Design the centre section of a small servo case; it sets the gear centres. Datum: middle of the upper seam, x toward the motor, z up.

- Top case at z = 0, 27.97 × 12.97 mm outside; bottom cover at z = −12.9, 28.2 × 13.2.
- Four 1.4 mm screws at x ±12.5, y ±5.0.
- x = −6.8: 1.5 mm steel shaft, 15 N side load; gear resting at z = 0.7. Its potentiometer (9.5 mm, 7.3 over flats, 5.0 deep, bush 3.0 × 0.7) faces up at z = −2.5 and enters from below.
- x = 0.2: 1.2 mm pin, foot at z = −1.8; 10.9 mm wheel resting at z = −0.5.
- x = 6.5: motor 12 × 10 × 15, front at z = −2.2, 4 mm pilot, 2.9 mm pinion already fitted.
- Circuit board 12.6 × 10.8, top at z = −10.2, centred at x = −6.6.
- Three 1.1 mm wires leave at x = −14.1, z = −12.7.

Damp air, up to 50 °C. 200,000 a year.

All three axes belong in one piece, so I mould a 1.4 mm deck into the drafted tube of walls. PBT with 30% glass keeps the centres steady in damp air. The deck is sunk 0.8 mm below the seam, which lets the lowest wheel rest at −0.5.

A boss rises to z = 0.7 round the steel shaft. It lengthens the 1.54 mm bore that takes the 15 N, and carries the gear above. The pin has a press seat 1.3 mm deep. The motor's pilot hole has three crush beads for centring and still lets the pinion through.

Two hooks hold the potentiometer. Windows through the deck let the mould form their barbs without slides; hook edges and windows have 3° of draft where the steel shuts off. Ribs hold the motor's flats and stop the board. A broken lip with six beads centres the top case, and a rounded notch forms the upper jaw on the wires.

The model, in build123d:

```python
"""Middle case."""

from collections import namedtuple
from functools import cache
from math import radians, tan
from build123d import *

LENGTH, WIDTH, CORNER_R = 28.2, 13.2, 0.8  # at the lower seam
MIDDLE_H = 12.9
DRAFT = 0.5
WALL = 1.0
SLOPE = tan(radians(DRAFT))
DECK_INSET = MIDDLE_H * SLOPE  # the draft runs on from the middle case into the top case
PLAY = 0.15  # across lips and pockets
END_PLAY = 0.2  # along the axes
CRUSH, CRUSH_R = 0.05, 0.2  # round beads in a seat, flattened this much by what it takes
HAIR = 0.05  # between faces that lie on each other
LEAD_IN = 0.3
DECK_Z, DECK_T = -0.8, 1.4  # the gear deck is sunk under the seam
UNDER_DECK = DECK_Z - DECK_T
LIP_T, LIP_H, LIP_BEAD_PITCH = 0.8, 0.5, 19.6  # locating lip round the deck
LAP_T, LAP_H = 0.4, 0.6  # half lap at the lower seam
RIB_T = 1.0
GATE_BOSS_X, GATE_BOSS_D = 9.9, 2.0  # on the deck, beyond the wheels
SCALLOP_R = 5.8  # the side walls make room for the wheels
SCREW_INSET = 1.6
SCREW_HOLE_D = 1.6
SCREWS = [(sx * (LENGTH / 2 - SCREW_INSET), sy * (WIDTH / 2 - SCREW_INSET)) for sx in (-1, 1) for sy in (-1, 1)]
Mesh = namedtuple("Mesh", "module pinion wheel pressure_angle pinion_shift wheel_shift addendum dedendum face")
MESHES = [
    Mesh(0.3, 7, 35, 20, 0.4, -0.4, 0.9, 1.25, 0.8),
    Mesh(0.3, 11, 36, 20, 0.25, -0.55, 0.95, 1.25, 1.1),
    Mesh(0.4, 9, 26, 25, 0.2, -0.2, 0.95, 1.15, 1.9),
    Mesh(0.5, 8, 20, 25, 0.1, -0.2, 1.0, 1.15, 3.8),
]
AXLE_CENTRES, MOTOR_CENTRES = 7.0, 6.3
OUTPUT_X = -6.8
PIN_X = OUTPUT_X + AXLE_CENTRES
MOTOR_X = PIN_X + MOTOR_CENTRES
PAD_D, PAD_H, BOSS_D = 2.8, 0.3, 3.6  # thrust pad and bearing boss on the deck
WHEEL_GAP = 0.4
GEAR_Z = [DECK_Z + PAD_H + sum(mesh.face + WHEEL_GAP for mesh in MESHES[:k]) for k in range(4)]  # underside of each gear
BORE_PLAY = 0.04
BORE_CHAMFER = 0.15
PIN_D = 1.2
PIN_Z = -1.8
PIN_PRESS = 0.015
MOTOR_FLATS = 10
MOTOR_Z = UNDER_DECK
MOTOR_BOSS_D = 4
MOTOR_RIB_PITCH = 4.4
POT_FLATS = 7.3
POT_H = 5.0
POT_Z = -2.5
POT_BUSH_D = 3.0
POT_BUSH_H = 0.7
POT_SEAT_D = 6.0
POT_SHAFT_D = 1.5
HOOK_W, HOOK_T, BARB, BARB_H, WINDOW_W = 3.0, 0.7, 0.3, 1.2, 1.0  # the hook's width at its root, the window's at the barb
SHUT_OFF = 3  # draft of the hooks' edges and of the windows, where the halves of the mould shut on each other
KEY_PITCH, KEY_H = 5.4, 3.0  # ribs that key the flats and run on as ledges for the board
BOARD_L = 12.6
BOARD_T = 0.8
BOARD_X = -6.6
BOARD_Z = -11.0
BOARD_GAP, LEDGE_Y = 0.15, 4.6
EXIT_W, EXIT_H, EXIT_Z = 3.7, 1.8, -12.7
JAW_GAP = 0.8
UP = (Align.CENTER, Align.CENTER, Align.MIN)
DOWN = (Align.CENTER, Align.CENTER, Align.MAX)


def level(z):
    return Plane.XY.offset(z)


def outline(inset=0.0, z=0.0):
    """The outside of the case in plan, inset from its size at the lower seam."""
    with BuildSketch(level(z)) as plan:
        RectangleRounded(LENGTH - 2 * inset, WIDTH - 2 * inset, max(CORNER_R - inset, 0.3))
    return plan.sketch


def inside(inset, post_inset, z):
    """The inside of the case in plan: four screw posts fill its corners"""
    post = 4 * SCREW_INSET + 2 * post_inset
    with BuildSketch(level(z)) as plan:
        Rectangle(LENGTH - 2 * (WALL + inset), WIDTH - 2 * (WALL + inset))
        with GridLocations(LENGTH, WIDTH, 2, 2):
            RectangleRounded(post, post, SCREW_INSET + post_inset, mode=Mode.SUBTRACT)
    return plan.sketch


def room(z, depth, inset=0.0):
    """The two ends of the drafted hollow of a case piece that is open at z"""
    lean = abs(depth) * SLOPE
    return [inside(inset, 0, z), inside(inset + lean, lean, z + depth)]


def ribs(x, pitch, edge_y, z, back_y=WIDTH / 2 - WALL / 2):
    """Pairs of ribs that stand out of the two side walls as far as edge_y"""
    with BuildSketch(level(z)) as plan:
        with Locations((x, 0)), GridLocations(pitch, edge_y + back_y, 2 if pitch else 1, 2):
            Rectangle(RIB_T, back_y - edge_y)
    return plan.sketch


def crush_seat(diameter, z, x):
    """A bore with three crush beads that centre a pilot"""
    with BuildSketch(Plane((x, 0, z))) as plan:
        Circle((diameter + PLAY) / 2)
        with PolarLocations(diameter / 2 - CRUSH + CRUSH_R, 3):
            Circle(CRUSH_R, mode=Mode.SUBTRACT)
    return plan.sketch


def cable_notch(x, z):
    """The notch through the end wall whose outer face lies at x; its rounded edges are the jaws of the cable grip"""
    with BuildPart() as notch:
        with BuildSketch(Plane.XZ):
            with Locations((x + WALL / 2, z)):
                Rectangle(2 * WALL, EXIT_H)
                with GridLocations(0, JAW_GAP + WALL, 1, 2):
                    Circle(WALL / 2, mode=Mode.SUBTRACT)
        extrude(amount=EXIT_W / 2, both=True)
    return notch.part


def bearing_boss(z):
    """The boss round the potentiometer shaft in plan, cut back where the first wheel passes"""
    with BuildSketch(level(z)) as plan:
        with Locations((OUTPUT_X, 0)):
            Circle(BOSS_D / 2)
        with Locations((PIN_X, 0)):
            Circle(AXLE_CENTRES - PAD_D / 2, mode=Mode.SUBTRACT)
    return plan.sketch


def hook_windows():
    """The two windows in the deck through which the barbs of the hooks are moulded"""
    face_y, catch_z, lean = (POT_FLATS + PLAY) / 2, POT_Z - POT_H - HAIR, tan(radians(SHUT_OFF))
    with BuildPart() as windows:
        with BuildSketch(Plane.YZ.offset(OUTPUT_X)):
            Polygon((face_y - WINDOW_W, catch_z), (face_y, catch_z), (face_y - catch_z * SLOPE, 0),
                    (face_y - WINDOW_W + catch_z * lean, 0), align=None)
            mirror(about=Plane.YZ)
        extrude(amount=HOOK_W, both=True)
        with BuildSketch():
            with Locations((OUTPUT_X, 0)):
                Rectangle(HOOK_W - 2 * UNDER_DECK * lean, WIDTH)
        extrude(amount=catch_z, taper=SHUT_OFF, mode=Mode.INTERSECT)
    return windows.part


@cache
def make_middle_case():
    windows = hook_windows()
    with BuildPart() as case:
        extrude(outline(z=-MIDDLE_H), MIDDLE_H, taper=DRAFT)
        # all that follows is inside
        loft(room(-MIDDLE_H, MIDDLE_H + UNDER_DECK), ruled=True, mode=Mode.SUBTRACT)
        # locating lip, broken where the first wheel turns; its six beads centre the top case
        with BuildSketch():
            add(inside(DECK_INSET + PLAY / 2, PLAY / 2, 0))
            with Locations((PIN_X, 0)):
                Rectangle(1.5 * SCALLOP_R, WIDTH, mode=Mode.SUBTRACT)
        extrude(amount=LIP_H)
        bead_inset = WALL + DECK_INSET + CRUSH_R - CRUSH
        for grid in (GridLocations(LIP_BEAD_PITCH, WIDTH - 2 * bead_inset, 2, 2), GridLocations(LENGTH - 2 * bead_inset, 0, 2, 1)):
            with grid:
                Cone(CRUSH_R, CRUSH_R - CRUSH, LIP_H, align=UP)
        # sunk deck, with the pad of the first gear, the bearing boss of the output's lower journal, and the gate boss
        with BuildSketch(level(DECK_Z)):
            add(inside(DECK_INSET + PLAY / 2 + LIP_T, PLAY / 2 + LIP_T, 0))
            with Locations((PIN_X, 0)):
                Circle(SCALLOP_R - END_PLAY / 2)
        extrude(amount=LIP_H - DECK_Z, mode=Mode.SUBTRACT)
        with Locations((PIN_X, 0, DECK_Z)):
            Cylinder(PAD_D / 2, PAD_H, align=UP)
        extrude(bearing_boss(DECK_Z), GEAR_Z[1] - DECK_Z)
        with Locations((GATE_BOSS_X, 0, DECK_Z)):
            Cone(GATE_BOSS_D / 2, GATE_BOSS_D / 2 - LEAD_IN, GEAR_Z[1] - DECK_Z, align=UP)
        # seat of the potentiometer under the deck
        with Locations((OUTPUT_X, 0, POT_Z)):
            Cylinder(POT_SEAT_D / 2, UNDER_DECK - POT_Z, align=UP)
        # ribs that hold the motor's flats, and stop the board
        extrude(ribs(MOTOR_X, MOTOR_RIB_PITCH, (MOTOR_FLATS + PLAY) / 2, UNDER_DECK), BOARD_Z - UNDER_DECK, taper=DRAFT)
        extrude(ribs(BOARD_X + (BOARD_L + RIB_T) / 2 + BOARD_GAP, 0, LEDGE_Y - 0.3, UNDER_DECK), BOARD_Z - UNDER_DECK, taper=DRAFT)
        # ledges for the board; near the deck they key the potentiometer, and their beads take up its play
        extrude(ribs(OUTPUT_X, KEY_PITCH, LEDGE_Y, UNDER_DECK), BOARD_Z + BOARD_T - UNDER_DECK, taper=DRAFT)
        extrude(ribs(OUTPUT_X, KEY_PITCH, (POT_FLATS + PLAY) / 2, UNDER_DECK), -KEY_H, taper=DRAFT)
        with Locations((OUTPUT_X, 0, UNDER_DECK)), GridLocations(KEY_PITCH, POT_FLATS + 2 * (CRUSH_R - CRUSH), 2, 2):
            Cylinder(CRUSH_R, KEY_H, align=DOWN)
        # snap hooks for the potentiometer
        face_y, catch_z = (POT_FLATS + PLAY) / 2, POT_Z - POT_H - HAIR
        barb_y, back_y, tip_z = POT_FLATS / 2 - BARB, face_y + HOOK_T, catch_z - BARB_H
        with BuildPart() as hooks:
            with BuildSketch(Plane.YZ.offset(OUTPUT_X)):
                Polygon((barb_y, UNDER_DECK), (barb_y, catch_z - 0.2), (face_y + 0.2, tip_z), (back_y, tip_z),
                        (back_y - (tip_z - UNDER_DECK) * SLOPE, UNDER_DECK), align=None)
                mirror(about=Plane.YZ)
            extrude(amount=HOOK_W, both=True)
            with BuildSketch(level(UNDER_DECK)):
                with Locations((OUTPUT_X, 0)):
                    Rectangle(HOOK_W, WIDTH)
            extrude(amount=tip_z - UNDER_DECK, taper=SHUT_OFF, mode=Mode.INTERSECT)
        add(windows, mode=Mode.SUBTRACT)
        # pilot of the motor
        extrude(crush_seat(MOTOR_BOSS_D, MOTOR_Z, MOTOR_X), DECK_T, mode=Mode.SUBTRACT)
        with Locations((MOTOR_X, 0, MOTOR_Z)):
            Cone(MOTOR_BOSS_D / 2 + LEAD_IN, MOTOR_BOSS_D / 2 - 2 * CRUSH, LEAD_IN, align=UP, mode=Mode.SUBTRACT)
        # the shaft's bore is closer than the potentiometer's own bush, so that the deck takes the side load
        bush_r, bore_r = (POT_BUSH_D + PLAY) / 2, (POT_SHAFT_D + BORE_PLAY) / 2
        for radius, z, top in ((bush_r, POT_Z, POT_Z + POT_BUSH_H + HAIR), (bore_r, POT_Z + POT_BUSH_H + HAIR, GEAR_Z[1])):
            with Locations((OUTPUT_X, 0, z)):
                Cylinder(radius, top - z, align=UP, mode=Mode.SUBTRACT)
                Cone(radius + LEAD_IN, radius, LEAD_IN, align=UP, mode=Mode.SUBTRACT)
        # press seat of the pin
        seat_r = (PIN_D - PIN_PRESS) / 2
        with Locations((PIN_X, 0, GEAR_Z[0])):
            Cylinder(seat_r, GEAR_Z[0] - PIN_Z, align=DOWN, mode=Mode.SUBTRACT)
            Cone(seat_r, seat_r + BORE_CHAMFER, BORE_CHAMFER, align=DOWN, mode=Mode.SUBTRACT)
        # screw holes, rebate for the cover's lap, cable notch
        with Locations(*[(x, y, -MIDDLE_H) for x, y in SCREWS]):
            Cone(SCREW_HOLE_D / 2 + DECK_INSET, SCREW_HOLE_D / 2, MIDDLE_H, align=UP, mode=Mode.SUBTRACT)
        with BuildSketch(level(-MIDDLE_H)):
            Rectangle(LENGTH - 4 * SCREW_INSET, WIDTH - 2 * (WALL - LAP_T) + PLAY)
            Rectangle(LENGTH - 2 * (WALL - LAP_T) + PLAY, WIDTH - 4 * SCREW_INSET)
            with Locations((-LENGTH / 2, 0)):
                Rectangle(4 * WALL, EXIT_W - PLAY, mode=Mode.SUBTRACT)
        extrude(amount=LAP_H + END_PLAY, mode=Mode.SUBTRACT)
        add(cable_notch(-LENGTH / 2, EXIT_Z), mode=Mode.SUBTRACT)
    return case.part


result = make_middle_case()
```
